Top cover of a small toy quadcopter whose four arms fold upward. Heights are from its joint with the lower body.

- Hinge axes: on the diagonals, 25 mm out, 5.5 mm below the joint. The knuckles are 8.8 mm wide, 5.8 mm in radius.
- The lower body's four walls stand round the cover's edge and rise up to 1.2 mm above the joint. Their inner faces are 23.2 mm ahead and behind, and bow from 24.4 mm at the ends to 24.9 mm in the middle on the left and right.
- Each knuckle carries a sprung acetal plunger, 2.6 mm outboard of the axis, with a round nose of 1.15 mm radius, whose centre is 5.7 mm above the axis when the arm is open. It pushes up with 8 N, and 13.5 N at full stroke. The cover must give it a track that holds the arm open against 30 N mm, returns it from 26 degrees of fold, and holds it against a stop at 90 degrees.
- A round power button, 16.2 mm across, moves 1.4 mm on the centre line, about 19 mm up, and must not overload the switch under it. A lamp below lights it. Its 2.2 mm stem stands on the switch, and two hooks, 4 mm wide, must catch in the cover 11 mm up, 7.1 to 7.8 mm left and right of centre, to keep it in.
- Screws, 1.4 mm, in posts that end 0.9 mm below the joint: 23 mm left and right, 21 mm behind, and 20.3 mm ahead at 8.3 mm either side.
- Pairs of lamps shine out left, right and rear, 2.2 mm up, 12.2 mm apart.
- A foam plug, 5.5 mm across, is held 14.6 mm left of centre.

The plungers set the hardest demand. Under each lobe of the deck I put a cam rib 2.6 mm wide. Its 33 degree flank turns the 8 N into 50 N mm that holds the arm open. A 16 degree flank follows up to a crest at 36 degrees of fold, so an arm pushed to 26 degrees can still come back. A spiral beyond the crest holds it shut, against the lobe's nose.

ABS, injection moulded with 1.1 mm walls, lets these ribs, the foam's collar and the screw pads come in one piece. Just past the crests the plungers meet the spirals at 44 degrees and lift the shell by 4 x 13.5 / cos 44° = 75 N, shared by five screws.

A cone carries the button. Its floor stops the button after 1.4 mm, so a hard press goes into the shell. Windows in that floor let the light through, and a tube in the middle guides the button's stem. The lamp holes are 1.3 mm, cored by a slide for each pair.

The model, in build123d:

```python
"""Top shell. Its joint with the lower body, from which the brief gives heights, is at z = 27 here; ahead is -y and left is +x."""

import functools
import math
from build123d import *

HINGE_X, HINGE_Z = 25, 21.5
FOLD = 90
CORNERS = {"front left": -45, "rear left": 45, "rear right": 135, "front right": -135}
WALL = 1.1
DRAFT = 1
RIB_DRAFT = 0.6
BOSS_D = 3.2
PLUNGER_D = 2.3
PLUNGER_W = 3.9
PLUNGER_OFFSET = 2.6
NOSE_OPEN, NOSE_FOLDED = 5.7, 5.5  # centre of the plunger's nose, beyond the hinge
HOLD_RAMP, HOLD_L, RETURN_RAMP = 33, 0.25, 16  # slope and length of the flank that holds the arm open; slope of the one that brings it back
SPIRAL_ANGLE = 44  # pressure angle on the spiral that shuts it: it draws the arm home at a friction under 0.2, and jams only at 0.4
CAM_R, CAM_W, CAM_BACK, CREST_BLEND = 6, 2.6, 16.8, 1
PLUNGER_X = HINGE_X + PLUNGER_OFFSET
FRONT, SIDE, SIDE_END, CORNER = 24.3, 26, 25.5, 28.2  # from the centre line
SEAM_Z = 27
CORNER_BLEND = 1.5
NOTCH_W = 9.1
CLEAR_D = 1.6
SINK_D = 2.6
SHELL_SCREWS = [(-8.3, -20.3), (8.3, -20.3), (23, 0), (0, 21), (-23, 0)]
SHELL_SCREW_Z, POST_TOP = 27.3, 26.1
DECK_X, DECK_Y, LOBE_W, LOBE_END, LOBE_NOSE_R = 21.2, 18.2, 13, 28.4, 2
DECK_Z, LOBE_Z, BEVEL_Z = 32.2, 30.8, 30.7
CONE_FOOT_D, CONE_RIM_D, CONE_TOP, CONE_BLEND = 26.2, 18.6, 46.5, 4
SHOULDER_X, SHOULDER_Z, SHOULDER_SLOPE = 17.9, 31.4, 18
LEDGE_Z, LEDGE_END, LEDGE_BEVEL = 28.3, 23, 0.25
LIP_Z = 28.1
LAMP_PITCH, LAMP_Z, LAMP_HOLE = 12.2, 29.2, 1.3
CAP_BORE = 16.5
CRATER_Z, CRATER_WINDOW_D, SPOKE_W = 43.7, 12, 2.4  # the floor that the cap lands on
GUIDE_BORE = 2.55
GUIDE_Z = 37
HOOK_R = 7.1
HOOK_W = 4
HOOK_PLAY = 0.15
LUG_Z = 38.3
LUG_W = 1.3
BAROMETER = (14.6, 0)
FOAM_SEAT_D = 4.6
FOAM_SEAT_Z = 29.4
MIN_Z = (Align.CENTER, Align.CENTER, Align.MIN)
MAX_Z = (Align.CENTER, Align.CENTER, Align.MAX)
DIAGONALS = [Rot(0, 0, angle) for angle in CORNERS.values()]


def tan(degrees):
    return math.tan(math.radians(degrees))


def polar(radius, degrees, centre=(0, 0)):
    return (centre[0] + radius * math.cos(math.radians(degrees)), centre[1] + radius * math.sin(math.radians(degrees)))


def drafted_box(x0, x1, y0, y1, z0, z1, draft=RIB_DRAFT):
    """A block that has these sizes at z0 and narrows toward z1; it widens if the draft is negative."""
    lean = 2 * abs(z1 - z0) * tan(draft)
    with BuildPart() as part:
        for z, less in ((z0, 0), (z1, lean)):
            with BuildSketch(Plane.XY.offset(z)):
                with Locations(((x0 + x1) / 2, (y0 + y1) / 2)):
                    Rectangle(abs(x1 - x0) - less, abs(y1 - y0) - less)
        loft(ruled=True)
    return part.part


def body_plan(inset, z):
    """Flat front and rear, bowed sides, and cut corners that are blended on the outside."""
    cut = (CORNER - inset) * math.sqrt(2)
    front, end = FRONT - inset, SIDE_END - inset
    with BuildSketch(Plane.XY.offset(z)) as plan:
        with BuildLine():
            ThreePointArc((end, end - cut), (SIDE - inset, 0), (end, cut - end))
            Polyline((end, cut - end), (cut - front, front), (front - cut, front), (-end, cut - end))
            ThreePointArc((-end, cut - end), (inset - SIDE, 0), (-end, end - cut))
            Polyline((-end, end - cut), (front - cut, -front), (cut - front, -front), (end, end - cut))
        make_face()
        if not inset:
            fillet(plan.vertices(), CORNER_BLEND)
    return plan.sketch


@functools.cache
def deck_solid(inset):
    """The X-shaped deck with its cone; with an inset, the room under it."""
    with BuildPart() as crown:
        with BuildSketch(Plane.XZ) as profile:
            foot, rim = CONE_FOOT_D / 2 - inset, CONE_RIM_D / 2 - inset
            Polygon((0, SEAM_Z - 2), (LOBE_END + 3, SEAM_Z - 2), (LOBE_END + 3, LOBE_Z - 0.2 - inset), (foot + inset * 0.3, DECK_Z - inset), (rim, CONE_TOP), (0, CONE_TOP), align=None)
            fillet([v for v in profile.vertices() if abs(v.Y - DECK_Z + inset) < 0.01], CONE_BLEND + inset)
        revolve(axis=Axis.Z)
    with BuildPart() as shoulders:  # the sides slope down between the lobes
        reach = SHOULDER_X - inset - (LOBE_W / 2 - inset) * math.sqrt(2)
        with BuildSketch(Plane.XY.offset(SEAM_Z)):
            Polygon((SHOULDER_X - inset, -reach), (SHOULDER_X + 8 - inset, -reach - 8), (SHOULDER_X + 8 - inset, reach + 8), (SHOULDER_X - inset, reach), align=None)
        extrude(amount=7)
        with BuildSketch(Plane.XZ):
            Polygon(*[(x, z if z else SHOULDER_Z - inset - (x - SHOULDER_X) * tan(SHOULDER_SLOPE)) for x, z in ((15, 0), (28, 0), (28, 40), (15, 40))], align=None)
        extrude(amount=SIDE, both=True, mode=Mode.INTERSECT)
    with BuildPart() as bevel:  # the deck's edge over the front and rear ledges; it runs out along the lobes
        for rise in (0, 2):
            edge, lobe = DECK_Y - inset - rise, (LOBE_W / 2 - inset - rise) * math.sqrt(2)
            with BuildSketch(Plane.XY.offset(BEVEL_Z - inset * tan(22.5) + rise)):
                Polygon((edge - lobe, edge), (CORNER - lobe, CORNER), (lobe - CORNER, CORNER), (lobe - edge, edge), align=None)
        loft(ruled=True)
    with BuildPart() as deck:
        with BuildSketch(Plane.XY.offset(SEAM_Z - inset)):
            Rectangle(2 * (DECK_X - inset), 2 * (DECK_Y - inset))
            for angle in (45, -45):
                Rectangle(2 * (LOBE_END - inset), LOBE_W - 2 * inset, rotation=angle)
        extrude(amount=CONE_TOP - SEAM_Z + 2, taper=DRAFT)
        add(crown.part, mode=Mode.INTERSECT)
        fillet([e for e in deck.edges() if e.center().Z > LOBE_Z - inset - 0.3 and math.hypot(e.center().X, e.center().Y) > LOBE_END - inset - 0.5], LOBE_NOSE_R - inset * 0.8)
        with PolarLocations(0, 2):
            add(shoulders.part, mode=Mode.SUBTRACT)
        with PolarLocations(0, 2):
            add(bevel.part, mode=Mode.SUBTRACT)
    return deck.part


LAMP_WALLS = {0: DECK_X, 90: DECK_Y, 180: DECK_X}  # left, rear and right


def lamp_ways(angle, reach=1):
    """A pair of light holes in the step on that side."""
    with BuildPart() as part:
        with Locations(Rot(0, 0, angle)):
            with Locations(*[Location((LAMP_WALLS[angle] + reach, y, LAMP_Z), (0, -90, 0)) for y in (-LAMP_PITCH / 2, LAMP_PITCH / 2)]):
                Cylinder(LAMP_HOLE / 2, reach + 2, align=MIN_Z)
    return part.part


@functools.cache
def shell_hollow():
    """What is cored from below: the room under the deck and in the cone, and the notches over the knuckles."""
    ceiling = CRATER_Z - WALL
    with BuildPart() as part:
        add(deck_solid(WALL))
        split(bisect_by=Plane.XY.offset(ceiling), keep=Keep.BOTTOM)
        with Locations((0, 0, GUIDE_Z)):  # tube that guides the cap's stem
            Cone(GUIDE_BORE / 2 + WALL, GUIDE_BORE / 2 + WALL + 0.1, CRATER_Z - GUIDE_Z, align=MIN_Z, mode=Mode.SUBTRACT)
        with PolarLocations(0, 2):  # lugs that the cap's hooks catch under
            add(drafted_box(HOOK_R + HOOK_PLAY, CONE_FOOT_D / 2, -LUG_W / 2, LUG_W / 2, ceiling + 0.5, LUG_Z), mode=Mode.SUBTRACT)
        with Locations(*DIAGONALS):
            with Locations((LOBE_END - 0.5, 0, LIP_Z)):
                Box(3, NOTCH_W + 0.3, 2, align=MAX_Z)
            with Locations(Location((PLUNGER_X, 0, HINGE_Z + NOSE_OPEN), (90, 0, 0))):  # room for the plunger's nose
                Cylinder(PLUNGER_D / 2 + 0.2, PLUNGER_W + 1)
    return part.part


def crater():
    """Cored from above: the cap's bore, and in its floor the stem's guide and two windows for the light and the hooks."""
    with BuildPart() as part:
        with BuildSketch(Plane.XY.offset(CRATER_Z)):
            Circle(CRATER_WINDOW_D / 2)
            Rectangle(2 * (HOOK_R + HOOK_PLAY), HOOK_W + 2 * HOOK_PLAY + 0.1)
            Rectangle(SPOKE_W, CAP_BORE, mode=Mode.SUBTRACT)
            Circle(GUIDE_BORE / 2 + 1.3, mode=Mode.SUBTRACT)
        extrude(amount=-WALL)
        with BuildSketch(Plane.XZ):
            bore, guide = CAP_BORE / 2, GUIDE_BORE / 2
            Polygon((0, GUIDE_Z), (guide, GUIDE_Z), (guide + 0.07, CRATER_Z - 0.4), (guide + 0.45, CRATER_Z), (bore, CRATER_Z), (bore + 0.03, CONE_TOP - 0.3), (bore + 0.3, CONE_TOP), (0, CONE_TOP), align=None)
        revolve(axis=Axis.Z)
    return part.part


def foam_seat():
    """A collar under the deck that grips the sensor foam."""
    r = FOAM_SEAT_D / 2
    with BuildPart() as part:
        with BuildSketch(Plane.XZ):
            Polygon((r + 0.3, FOAM_SEAT_Z), (r + WALL, FOAM_SEAT_Z), (r + WALL + 0.1, CRATER_Z - 4), (r - 0.1, CRATER_Z - 4), (r, FOAM_SEAT_Z + 0.3), align=None)
        revolve(axis=Axis.Z)
    with BuildPart() as seat:
        add(Pos(*BAROMETER) * part.part)
        add(deck_solid(WALL / 2), mode=Mode.INTERSECT)
    return seat.part


def track_point(fold):
    """The point (x, z), from the hinge, that the plunger's nose touches on the spiral, whose pressure angle is the same all along."""
    slope = tan(SPIRAL_ANGLE)
    nose = PLUNGER_OFFSET / slope + (NOSE_FOLDED - PLUNGER_OFFSET / slope) * math.exp(slope * math.radians(fold - FOLD))
    touch = Vector(*polar(PLUNGER_D / 2, 90 - SPIRAL_ANGLE, (PLUNGER_OFFSET, nose)))
    return tuple(touch.rotate(Axis.Z, fold))[:2]


def cam_rib():
    """The track of a plunger: a steep flank that holds the arm open, a long one that brings it back, the crest, and a spiral that holds it shut."""
    spiral = [track_point(fold) for fold in range(48, 99, 10)]
    touch = polar(PLUNGER_D / 2, 90 + HOLD_RAMP, (PLUNGER_OFFSET, NOSE_OPEN))
    knee, toe = polar(-HOLD_L, HOLD_RAMP, touch), polar(1, HOLD_RAMP, touch)
    back = CAM_BACK - HINGE_X
    with BuildPart() as rib:
        with BuildSketch(Plane.XZ.shift_origin((HINGE_X, 0, HINGE_Z))) as track:
            with BuildLine():
                Spline(spiral)
                Polyline(spiral[-1], (back + 0.15, spiral[-1][1]), (back, 9.5), (1.5, 8.8), (toe[0], 7.9), toe, knee, polar(-3, RETURN_RAMP, knee), spiral[0])
            make_face()
            Circle(CAM_R, mode=Mode.SUBTRACT)
            fillet([v for v in track.vertices() if -2 < v.X < 2 and v.Y < knee[1] + 0.01], CREST_BLEND)  # the knee and the crest
        extrude(amount=CAM_W, both=True)
        add(drafted_box(0, 2 * SIDE, -CAM_W / 2, CAM_W / 2, HINGE_Z, DECK_Z, -RIB_DRAFT), mode=Mode.INTERSECT)
    return rib.part


@functools.cache
def make_top_shell():
    with BuildPart() as shell:
        with BuildSketch(Plane.XY.offset(SEAM_Z)):  # ledges inside the four walls
            add(body_plan(WALL + 0.15, 0))
            Rectangle(2 * LEDGE_END, 2 * LEDGE_END, rotation=45, mode=Mode.INTERSECT)
        extrude(amount=LEDGE_Z - SEAM_Z)
        chamfer(shell.edges().group_by(Axis.Z)[-1], LEDGE_BEVEL)
        with BuildSketch(Plane.XY.offset(POST_TOP)):  # pads under the screws
            with Locations(*SHELL_SCREWS):
                Circle(BOSS_D / 2 + 0.15)
        extrude(amount=SEAM_Z - POST_TOP)
        add(deck_solid(0))
        add(shell_hollow(), mode=Mode.SUBTRACT)
        add(crater(), mode=Mode.SUBTRACT)
        add(foam_seat())
        with Locations(*DIAGONALS):
            add(cam_rib())
        with Locations(*[(x, y, LEDGE_Z) for x, y in SHELL_SCREWS]):
            CounterBoreHole(CLEAR_D / 2, SINK_D / 2, LEDGE_Z - SHELL_SCREW_Z, LEDGE_Z - POST_TOP)
        add([lamp_ways(angle) for angle in LAMP_WALLS], mode=Mode.SUBTRACT)
    return shell.part


result = make_top_shell()
```
